A robot's track fender hangs on its hull and must come off without opening the hull. I need the piece on the hull that it hangs on, four to a side, 2,400 a year.

Take the hull wall's outer face as datum. The wall is 2.5 mm steel with a 6.2 mm hole, and the piece must be fixed watertight from inside. The fender is 2 mm sheet, painted, and lies against the wall. Its keyhole has a 13.2 mm round opening and a slot 7.6 mm wide; the fender slides 10 mm to lock. The track's edge runs 16 mm from the wall.

A fender weighs about 1.2 kg. Tripled for bumps, that is 9 N on each piece. Expect mud and water.

The load is tiny, so the keyhole and the joint to the wall set the shape. It is turned from S235 bar, which welds well to the steel wall.

A 12 mm head passes the 13.2 mm opening and overlaps the 7.6 mm slot by 2.2 mm a side. The neck is 7 mm, and the gap under the head is 2.4 mm, which leaves 0.4 for paint and for sliding. The head's inner edge has a 0.3 mm chamfer to lead the sheet under it. The whole stud stands 5 mm out, well clear of the track.

A 6 mm pilot locates it in the wall's hole. The pilot is 2 mm long and stops 0.5 short of the inner face, so the weld from inside has a recess to fill and closes the hole.

The model, in CadQuery:

```python
"""Fender stud. z runs into the hull's side."""

import cadquery as cq

SIDE_T = 2.5
FENDER_T = 2
STUD_PILOT = 6
STUD_NECK = 7
STUD_HEAD = 12
STUD_GAP = FENDER_T + 0.4
STUD_L = 5
LEAD = 0.3

head = (
    cq.Workplane("XY", origin=(0, 0, -STUD_L))
    .circle(STUD_HEAD / 2)
    .extrude(STUD_L - STUD_GAP)
    .faces(">Z")
    .edges()
    .chamfer(LEAD)
)
neck = cq.Workplane("XY", origin=(0, 0, -STUD_GAP)).circle(STUD_NECK / 2).extrude(STUD_GAP)
pilot = (
    cq.Workplane("XY")
    .circle(STUD_PILOT / 2)
    .extrude(SIDE_T - 0.5)
    .faces(">Z")
    .edges()
    .chamfer(LEAD)
)

result = head.union(neck).union(pilot)
```
